A crossed roller bearing in a robot's wrist needs its outer race clamped from the front, by a part that also holds the grease seal. Take the race's front face as zero. The race is 41 mm across outside and about 30.5 mm inside; the inner race turns and must not be touched. The aluminium housing has an M44 × 1 thread from 1.3 to 5 mm, where it ends, and a tool flange turns 0.5 mm further on. The seal is 30 × 37 × 4 mm and runs on a 30 mm journal. Sudden stops put up to 29 N m of tilt on the bearing. It is tightened from the front before the flange goes in. 300 a year.

Only 3.5 mm of radius is left between the seal and the thread, so the ring is steel, C45, turned and blackened.

It is 5 mm thick and ends flush with the housing, clear of the tool flange. Thread, pressing face and seal bore are cut in one chucking, so the face is square to the thread and the seal runs true. The 37 mm bore holds the seal and keeps the ring off the inner race. The face presses on the outer race over a band 2 mm wide.

About three turns of thread engage. Tilt loads the thread most at one side: there 29 N m gives 29,000 / (π × 22²) = 19 N per mm of rim, and over roughly 1.5 mm² of thread per mm it gives 13 MPa, which is little even for the aluminium.

Four slots in the front, 4 mm wide and 1.5 mm deep, take a spanner. They need no room outside the thread.

The part in CadQuery (millimetres):

```python
"""Lock ring. Screwed into the housing with a slot spanner, against the bearing's outer race.

The race's front face is at z = 71.5 here, and the ring's front looks toward +z.
"""

import cadquery as cq

FLANGE_BEARING = (25, 41, 8)
SPLINE_X = 36
SPLINE_W = 6
CUP_L = 18.5
WASHER_T = 3
FLANGE_BEARING_X = SPLINE_X + SPLINE_W + CUP_L + WASHER_T
NOSE_END = 76.5
NOSE_SEAL = (30, 37, 4)
LOCK_THREAD = 44
LOCK_SLOT = (4, 1.5)

BEARING_FRONT = FLANGE_BEARING_X + FLANGE_BEARING[2]

ring = (
    cq.Workplane("XY", origin=(0, 0, BEARING_FRONT))
    .circle(LOCK_THREAD / 2)
    .circle(NOSE_SEAL[1] / 2)
    .extrude(NOSE_END - BEARING_FRONT)
    .faces("<Z or >Z")
    .edges(cq.selectors.RadiusNthSelector(1))
    .chamfer(0.75)
    .faces(">Z")
    .edges(cq.selectors.RadiusNthSelector(0))
    .chamfer(0.3)
)

slot = cq.Workplane("XY", origin=(0, 0, NOSE_END - LOCK_SLOT[1])).box(
    LOCK_THREAD + 2, *LOCK_SLOT, centered=(True, True, False)
)
ring = ring.cut(slot).cut(slot.rotate((0, 0, 0), (0, 0, 1), 90))

result = ring
```
